- Clear end cap for a drone's arm: lets a navigation lamp shine out and closes the arm against spray.
- Fits the outer end of a split clamp with a 40 mm bore and 47 mm outside. Its slit, 2 wide, runs along the underside and is open at the end face. Datum: the clamp's end face.
- The arm's tube fills the bore up to 7 behind the datum. The clamp's pinch screws close on whatever is in that last stretch.
- Lamp: a disc 36.2 in diameter and 1.6 thick, put in from behind and glued with its back 4 ahead of the datum. Its LEDs stand up to 5 above its back.
- With the arm folded for the road it is the outermost point, so it meets tailgates first.
- Sun, crop spray, daily washing.
- Four to a drone, 8,000 a year.

Being first to hit a tailgate rules out a brittle clear plastic. Polycarbonate would answer the knocks but not the spray: solvents in some crop sprays, and alkaline washes, crack polycarbonate under stress, and the clamp keeps the spigot stressed. So I mould the cap in a UV-stabilised clear amorphous nylon (PA12 type), which is tough too and resists such cracking far better; clamped samples should still be soaked in the sprays and washes in use.

The clamp already has a spare length of bore, so the lens needs no screws. A 40 mm spigot, 6 long, goes into the 7 mm available, and the clamp grips it. Its end tapers slightly to start easily. A shoulder to 44 stops it on the clamp's face. That alone would not keep spray out: 1 mm stays open between spigot and tube, and the clamp's slit leads into it through a hole 2 by 1. So once the pinch screws are tight, the slit is filled with neutral-cure silicone from the clamp's face to 10 deep, pressed in against the spigot and the last 3 of the tube. It must be renewed whenever the clamp is undone.

The cap stands 22 out, with its edge sloped off so that it glances off obstacles. The wall is 3 at the end and about 3.6 round the side. Inside, the bore tapers from 36.6, so the lamp slides in freely and becomes snug at its seat; the LEDs then have about 10 mm of air before the end wall. Six outside ribs, 3 wide, run along the barrel. Square ends would leave steps about 3.4 high, which can catch where the cap should glance off; so the ribs' ends slope at 45° down to the barrel, and meet it about 6.5 short of the tip.

The mould parts at the shoulder, with a pin gate on the spigot's end, which is hidden in the clamp. Any thread locker used nearby must be one that does not crack the cap's plastic.

The part in CadQuery (millimetres):

```python
"""Lamp lens, in UV-stabilised clear amorphous nylon (PA12 type).
Z runs out along the arm from the clamp's end face; the spigot is gripped by the split clamp."""

import math
import cadquery as cq

DRAFT = 1.0
TUBE_D = 40
LENS_L, LENS_D, LENS_SPIGOT, LENS_BORE, LENS_RIBS = 22, 44, 6, 36.6, 6


def tan(degrees):
    return math.tan(math.radians(degrees))


def turned(profile):
    """Revolves a profile of (radius, z) about Z."""
    return cq.Workplane("XZ").polyline(profile).close().revolve(360, (0, 0, 0), (0, 1, 0))


r, bore = LENS_D / 2, LENS_BORE / 2
part = turned([(0, -LENS_SPIGOT), (TUBE_D / 2 - 0.4, -LENS_SPIGOT), (TUBE_D / 2 - 0.05, -LENS_SPIGOT + 1), (TUBE_D / 2, 0), (r, 0),
               (r - 0.6, LENS_L - 5), (r - 4, LENS_L - 1), (r - 10, LENS_L), (0, LENS_L)])

rib_h = LENS_L - 6
lean = rib_h * tan(6)
rib = (
    cq.Workplane("XY")
    .center(r + 1.25, 0)
    .rect(6.5, 3)
    .workplane(offset=rib_h)
    .center(-lean / 2, 0)
    .rect(6.5 - lean, 3 - 2 * rib_h * tan(DRAFT))
    .loft(ruled=True)
)
# the ribs' ends run down into the barrel at 45 degrees, and don't catch
slope = (
    cq.Workplane("XZ")
    .polyline([(r - 3, -1), (r + 5, -1), (r + 5, LENS_L - 12), (r - 3, LENS_L - 4)])
    .close()
    .extrude(5, both=True)
)
rib = rib.intersect(slope)
for k in range(LENS_RIBS):
    part = part.union(rib.rotate((0, 0, 0), (0, 0, 1), 30 + k * 360 / LENS_RIBS))

part = part.cut(turned([(0, -LENS_SPIGOT), (bore, -LENS_SPIGOT), (bore - 0.4, LENS_L - 6.5), (r - 5.5, LENS_L - 3.8),
                        (r - 10, LENS_L - 3), (0, LENS_L - 3)]))

result = part
```
